A camera on a drone has to be carried from one side by its tilt motor.

- Datum: where the tilt and roll axes cross. y runs along the tilt axis from the motor to the camera, x is forward and z up.
- Tilt motor hub: 17 mm across, its face at y = -20.5, with four M2.5 threads on 5.5 mm radius at 45°. Two leads, 2 and 1.5 mm thick, leave its centre.
- Fixed screw heads reach y = -21.6 around the hub.
- Camera: 54 x 52 x 46 mm, 210 g, its underside at z = -23. It spans y = -8 to 44, with M3 threads at x = 0, y = 6 and y = 30.
- The camera must be adjustable by 3 mm either way along y, to balance the roll axis.
- A 24 x 12 mm motion sensor sticks on below the camera, its long side along x.
- A hard landing multiplies the camera's weight by nine.
- 60 a year.

The camera's base and the motor's hub stand at right angles, so one folded strip joins them. I laser-cut it from 2 mm 5052-H32 and bend it once, with a 2 mm inside radius.

The upright leg lies against the hub, 1.1 mm clear of the fixed screw heads. The other runs under the camera to its far screw. Both are 30 mm wide with round ends.

In a hard landing the camera presses with about 19 N, 38 mm from the upright leg. That is 0.7 N·m, or about 45 MPa across the hub's screw holes, a quarter of yield.

The two camera holes are slots with 6 mm of travel along the tilt axis, which gives the 3 mm either way. Between them, 14.6 mm of plain metal remains. The M3 button heads, 5.7 mm across, leave 12.3 mm of it clear over the whole travel, so the 12 mm sensor must sit midway, at y = 18. A 5 mm hole on the axis passes the leads, and 10.5 mm between the upright leg and the camera, or 7.5 mm with the camera set nearest the motor, leaves them room to turn down.

The model, in FreeCAD:

```python
"""Cradle. The origin is the outer corner of the bend, at y = -20.5 and z = -25 from the brief's datum.
x here is the brief's y, y here is the brief's -x, and z is up in both."""

import math
import FreeCAD as App
import Part
from FreeCAD import Vector

M2_5_CLEAR = 2.9
M3_CLEAR = 3.4
GIMBAL_SCREW_ANGLES = (45, 135, 225, 315)
TILT_MOTOR_Y = -26
TILT_HUB_L = 5.5
TILT_HUB_R = 5.5
CRADLE_T = 2
CRADLE_W = 30
CRADLE_R = 2
CAMERA = (54, 52, 46)
CAMERA_AT = (-3, 18)
CAMERA_SCREW_Y = 12
CAMERA_SET = 3  # the slots let the camera move this far either way, to balance the roll axis


def polar(radius, angle):
    return radius * math.cos(math.radians(angle)), radius * math.sin(math.radians(angle))


def prism(curves, direction):
    return Part.Face(Part.Wire([curve.toShape() for curve in curves])).extrude(direction)


def slot(x, y, z, travel, d, height):
    x1, x2, r = x - travel / 2, x + travel / 2, d / 2
    return prism([
        Part.LineSegment(Vector(x1, y - r, z), Vector(x2, y - r, z)),
        Part.Arc(Vector(x2, y - r, z), Vector(x2 + r, y, z), Vector(x2, y + r, z)),
        Part.LineSegment(Vector(x2, y + r, z), Vector(x1, y + r, z)),
        Part.Arc(Vector(x1, y + r, z), Vector(x1 - r, y, z), Vector(x1, y - r, z)),
    ], Vector(0, 0, height))


def bracket(thickness, width, radius, first, second, first_holes, second_holes):
    """An angle with round ends. Its outer faces lie on z = 0 and x = 0, and the ends' centres first along x and second along z.
    A hole is (from the end's centre away from the bend, across, diameter); a slot has its travel as well."""
    bend = radius + thickness
    half = width / 2
    outer = bend - bend * math.sqrt(0.5)
    inner = bend - radius * math.sqrt(0.5)
    angle = prism([
        Part.Arc(Vector(bend, -half, 0), Vector(outer, -half, outer), Vector(0, -half, bend)),
        Part.LineSegment(Vector(0, -half, bend), Vector(thickness, -half, bend)),
        Part.Arc(Vector(thickness, -half, bend), Vector(inner, -half, inner), Vector(bend, -half, thickness)),
        Part.LineSegment(Vector(bend, -half, thickness), Vector(bend, -half, 0)),
    ], Vector(0, width, 0))
    plates = []
    for turn, length, holes, z in ((0, first, first_holes, 0), (-90, second, second_holes, -thickness)):
        plate = prism([
            Part.LineSegment(Vector(bend, -half, z), Vector(length, -half, z)),
            Part.Arc(Vector(length, -half, z), Vector(length + half, 0, z), Vector(length, half, z)),
            Part.LineSegment(Vector(length, half, z), Vector(bend, half, z)),
            Part.LineSegment(Vector(bend, half, z), Vector(bend, -half, z)),
        ], Vector(0, 0, thickness))
        for along, across, d, *travel in holes:
            if travel:
                hole = slot(length + along, across, z - 1, *travel, d, thickness + 2)
            else:
                hole = Part.makeCylinder(d / 2, thickness + 2, Vector(length + along, across, z - 1))
            plate = plate.cut(hole)
        plates.append(plate.rotated(Vector(0, 0, 0), Vector(0, 1, 0), turn))
    return angle.multiFuse(plates).removeSplitter()


def motor_holes(bore, radius):
    return [(0, 0, bore), *[(*polar(radius, angle), M2_5_CLEAR) for angle in GIMBAL_SCREW_ANGLES]]


CRADLE_Y = TILT_MOTOR_Y + TILT_HUB_L
CRADLE_DROP = CAMERA[2] / 2 + CRADLE_T
CRADLE_REACH = CAMERA_AT[1] + CAMERA_SCREW_Y - CRADLE_Y
CRADLE = (CRADLE_T, CRADLE_W, CRADLE_R, CRADLE_REACH, CRADLE_DROP, [(along, 0, M3_CLEAR, 2 * CAMERA_SET) for along in (0, -2 * CAMERA_SCREW_Y)], motor_holes(5, TILT_HUB_R))

result = bracket(*CRADLE)
Part.show(result)
```
